The front half of a robot's left leg is a skin round a steel upright that carries the real load. Taking x from the robot's middle, y rearward from the axle and z from the floor, the upright is 20 mm square at (68, 35), with a 4.5 mm lead and its plug passing just ahead of it; the rear half meets this one on the plane y = 30. The ankle stands on z = 98 in a foot whose pocket takes 58 × 28 mm ahead of that plane, centred on x = 70, up to z = 120; the top ends inside a hip skirt that starts at z = 495, and there a frame rests on the leg at z = 513.7 with about 5 N until it is bolted. The closed leg is lowered over upright and lead, must stay outside x = 2, meets knees and shoes, and is needed 2,000 times a year.

A sculpted skin in these numbers is an injection moulding; ABS takes knocks and cement. The wall is 2.5 mm, and the open ends lean 3° so that the mould shuts on a slope.

Three ribs, at z = 200, 400 and 513, locate the leg on its upright. Each is notched 0.2 mm clear of the tube's front, with a channel 14 to 15 mm wide ahead of it for the lead's plug. The top rib also carries the frame until it is bolted.

Screws should not show. One boss sits at z = 108, inside the foot, and two at z = 504, under the hip skirt. That leaves about 400 mm of seam without a screw, so a 2 mm tongue runs along both edges into the rear half and is cemented there.

A kneecap stands about 5 mm proud of the skin round it, and 13 mm proud of the shin below.

The part in CadQuery (millimetres):

```python
"""Left leg front."""

import math
import cadquery as cq

WALL = 2.5
PILOT, BOSS_D = 2.3, 6  # for 2.9 mm screws in plastic
TONGUE_H, TONGUE_OUT, TONGUE_IN = 2, 1.3, 2.45  # the half-lap of a seam, measured in from the skin
OPEN_END_LEAN = 3
LEG_Y, LEG_LOW, LEG_TOP = 30, 98, 517.5
LEG_ROWS = [(96, 41, 99, 28, 3.6), (124, 41, 99, 28, 3.6), (150, 38, 103, 31, 3.3), (200, 31, 110, 37, 3), (245, 27, 108, 38, 3), (280, 27, 105, 38, 3.2),
            (296, 24, 107, 42, 3.3), (312, 21, 108, 46, 3.4), (332, 19, 107, 46, 3.4), (356, 17, 105, 43, 3.4), (430, 9, 103, 45, 3.6), (490, 5, 99, 44, 3.6), (518, 5, 98, 43, 3.6)]
KNEE_X = 64
KNEE_ROWS = [(288, 16, 8, 2.4), (302, 24, 19, 2.6), (322, 27, 23, 2.6), (346, 22, 19, 2.4), (362, 14, 10, 2.2)]
LEG_SCREWS, LEG_RIBS = [(86, 108, 4), (26, 504, 16), (48, 504, 16)], (200, 400, 513)
UPRIGHT_X = 68
UPRIGHT_Y = 35
SIDES = (1, -1)


def tan(angle):
    return math.tan(math.radians(angle))


def half_outline(s, a0, a1, high, n, sunk, slope):
    """Half an outline across X at s: a0 to a1 wide, high above the parting and sunk below it. n: 2 an ellipse, 8 nearly square."""
    middle, half, high, fine = (a0 + a1) / 2, (a1 - a0) / 2, high + sunk, []
    lean = min(slope * high, 0.6 * half)
    for k in range(401):
        u, v = math.cos(k * math.pi / 400), abs(math.sin(k * math.pi / 400))
        u, v = (c / (abs(u) ** n + v**n) ** (1 / n) for c in (u, v))
        fine.append(cq.Vector(s, middle + (half - lean * v) * u, high * v - sunk))
    steps = [b - a for a, b in zip(fine, fine[1:])]
    run = [0]
    for k, step in enumerate(steps):
        turn = math.degrees(steps[max(k - 1, 0)].getAngle(steps[min(k + 1, 399)]))
        run.append(run[-1] + step.Length + (half + high) / 600 * turn)
    points = [fine[0]]
    for k in range(1, 18):
        at = run[-1] * k / 18
        i = sum(r <= at for r in run) - 1
        points.append(fine[i] + steps[i] * ((at - run[i]) / (run[i + 1] - run[i])))
    points.append(fine[-1])
    ways = [cq.Vector(0, -lean, way * high).normalized() * (points[1] - points[0]).Length for way in SIDES]
    return cq.Edge.makeSpline(points, tangents=ways, parameters=list(range(19)), scale=False)


def closed(edge):
    return cq.Wire.assembleEdges([edge, cq.Edge.makeLine(edge.endPoint(), edge.startPoint())])


def even(rows, step):
    """Rows at even steps, on curves that pass through the given ones and never overshoot them."""
    steps = [math.hypot(b[0] - a[0], max(abs(v - u) for u, v in zip(a[1:4], b[1:4]))) for a, b in zip(rows, rows[1:])]
    rates = [[(v - u) / h for u, v in zip(a, b)] for a, b, h in zip(rows, rows[1:], steps)]
    slopes = [rates[0], *([2 * p * q / (p + q) if p * q > 0 else 0 for p, q in zip(a, b)] for a, b in zip(rates, rates[1:])), rates[-1]]
    out, count = [], max(round(sum(steps) / step), 5)
    for i in range(count):
        s, k = i * sum(steps) / (count - 1), 0
        while k < len(steps) - 1 and s > steps[k]:
            s, k = s - steps[k], k + 1
        t, h = s / steps[k], steps[k]
        out.append([(1 + 2 * t) * (1 - t) ** 2 * a + t * (1 - t) ** 2 * h * p + t * t * (3 - 2 * t) * b + t * t * (t - 1) * h * q for a, b, p, q in zip(rows[k], rows[k + 1], slopes[k], slopes[k + 1])])
    return out


def hull(rows, inset, origin, step=10):
    """Half a smooth body along Z, bulging to the front of origin, through rows (s, a0, a1, high, n). With an inset it is the room inside, and runs past the ends and the parting."""
    at = cq.Location(cq.Plane(origin, xDir=(0, 0, 1), normal=(0, -1, 0)))
    rows, sections = even(rows, step), []
    for k, (s, a0, a1, high, n) in enumerate(rows):
        before, after = rows[max(k - 1, 0)], rows[min(k + 1, len(rows) - 1)]
        left, right, top = (math.hypot(1, (after[i] - before[i]) / (after[0] - before[0])) for i in (1, 2, 3))
        past = 0.4 * inset * ((k == len(rows) - 1) - (k == 0))
        outline = half_outline(s + past, a0 + inset * left, a1 - inset * right, high - inset * top, n, 0.5 + 0.2 * abs(inset), tan(1.5) * min(max(left, right), 3))
        sections.append(closed(outline).moved(at))
    return cq.Solid.makeLoft(sections)


def beyond(point, way, reach=1200):
    """All that lies past a point in one direction."""
    return cq.Workplane(cq.Plane(point, normal=way)).rect(2 * reach, 2 * reach).extrude(reach)


def rod(start, diameter, length, taper):
    """A round bar from a point to the front; it narrows by the taper in degrees."""
    return cq.Solid.makeCone(diameter / 2, diameter / 2 - length * tan(taper), length, cq.Vector(*start), cq.Vector(0, -1, 0))


def reach(shape, start):
    """How far a ray runs to the front from a point until it leaves a body."""
    x, y, z = start
    ray = cq.Edge.makeLine(cq.Vector(x, y, z), cq.Vector(x, y - 100, z))
    return y - min(vertex.Y for vertex in ray.intersect(shape.val()).Vertices())


def boss(tip, length=60):
    """A screw boss that grows from its tip toward the wall."""
    return rod(tip, BOSS_D, length, -0.5)


def pilot(tip, room):
    """The hole of a boss, cored down to the wall."""
    x, y, z = tip
    return rod((x, y + 2, z), PILOT + 0.12, 2 + min(reach(room, tip) - 0.4, 24), 0.55)


def blade(root, width, length, tip=1.3):
    """A drafted rib that stands on a line through root, and thickens to the front."""
    return (
        cq.Workplane("XZ", origin=root)
        .rect(width, tip)
        .workplane(offset=length)
        .rect(width + 2 * length * tan(1), tip + 2 * length * tan(0.5))
        .loft(ruled=True)
    )


def leg_form(inset):
    """The left leg's front half, with kneecap."""
    rows = [(z, -outer, -inner, front, n) for z, inner, outer, front, n in LEG_ROWS]
    knee = [(z, -half, half, high, n) for z, half, high, n in KNEE_ROWS]
    return cq.Workplane(obj=hull(rows, inset, (0, LEG_Y, 0))).union(hull(knee, inset, (KNEE_X, LEG_Y - 28, 0), 7))


def seam_plate(inset):
    """The form's section at the seam, carried across it."""
    seam = cq.Face.makePlane(2000, 2000, cq.Vector(0, LEG_Y, 0), cq.Vector(0, 1, 0))
    face = leg_form(inset).val().intersect(seam).Faces()[0]
    plate = cq.Solid.extrudeLinear(face.translate(cq.Vector(0, -0.2, 0)), cq.Vector(0, TONGUE_H + 0.2, 0))
    return cq.Workplane(obj=plate)


def tongue(low, high):
    """The inner half of a shell's rim, carried across the seam."""
    within = cq.Workplane("XY", origin=(0, 0, low)).rect(600, 600).extrude(high - low)
    return seam_plate(TONGUE_OUT).cut(seam_plate(TONGUE_IN)).intersect(within)


SADDLE = [(7, -25), (7.5, -10.2), (8.7, -10.2), (10.1, -8.8), (10.6, -5), (10.1, 10.2)]  # half of it; the lead's plug passes ahead of the upright

joints = [(x, LEG_Y - ahead, z) for x, z, ahead in LEG_SCREWS]
room = leg_form(WALL)

slot = (
    cq.Workplane("XY", origin=(UPRIGHT_X, UPRIGHT_Y, 0))
    .polyline([*SADDLE, *((-x, y) for x, y in SADDLE[::-1])])
    .close()
    .extrude(600)
)

hollow = room
for z in LEG_RIBS:  # saddles on the upright
    hollow = hollow.cut(blade((60, LEG_Y, z), 130, 50, 1.1).cut(slot))
for tip in joints:
    hollow = hollow.cut(boss(tip))

leg = leg_form(0).cut(beyond((0, LEG_Y, 0), (0, 1, 0)))
for z, up in ((LEG_LOW, -1), (LEG_TOP, 1)):
    leg = leg.cut(beyond((0, LEG_Y, z), (0, -tan(OPEN_END_LEAN), up)))
leg = leg.cut(hollow)
for tip in joints:  # screws, hidden in the foot and under the hip
    leg = leg.cut(pilot(tip, room))

result = leg.union(tongue(LEG_LOW + 3.2, LEG_TOP - 7.7))
```
